Each jaw shaft of a bag gripper carries an aluminium swing arm at either end. Something has to hold the arm on, and through it clamp a spacer and a bearing's inner ring against the shaft's shoulder.

Interfaces, from the shaft's axis:

- The shaft's end is 25 mm in diameter and stands 0.5 mm inside the arm's outer face. It has a lathe centre in the middle and two M5 threads, 6.5 mm either side of it.
- The arm's hub is flat, radius 35 mm, with a keyway that reaches out to 15.8 mm. The key lies in a slot open at the shaft's end and must not work its way out.
- Axial load: up to 1.4 kN, if the robot runs into its end buffer.
- The jaw swings back and forth about 300 times an hour; nothing may loosen.
- Dusty air. 240 are needed each year.

A plain disc does it: 46 mm in diameter and 5 mm thick, in zinc-plated S235, laser-cut with its holes and ready to fit.

The diameter follows from the keyway. At radius 23 the disc covers the slot, which ends at 15.8, so the key can't leave, and a ring about 7 mm wide still presses on the soft aluminium hub. It stays well inside the hub's edge.

The shaft ends 0.5 mm short of the arm's face, so the disc bears on the arm and not on the shaft, and the whole stack is clamped.

Two 5.5 mm holes, 6.5 mm either side of the centre, take the M5 screws. With two, the disc can't turn as the jaw swings and so can't unscrew them. At 1.4 kN each screw sees about 50 MPa on top of its preload.

The part in CadQuery (millimetres):

```python
"""End washer."""

import cadquery as cq

CLEAR = {3: 3.4, 4: 4.5, 5: 5.5, 6: 6.6, 8: 9, 10: 11, 12: 13.5, 16: 17.5, 20: 22}

END_WASHER = 46
END_WASHER_T = 5
END_BOLTS = [(0, -6.5), (0, 6.5)]

result = (
    cq.Workplane("XY")
    .circle(END_WASHER / 2)
    .extrude(END_WASHER_T)
    .faces(">Z")
    .workplane(origin=(0, 0, END_WASHER_T))
    .pushPoints(END_BOLTS)
    .hole(CLEAR[5])
)
```
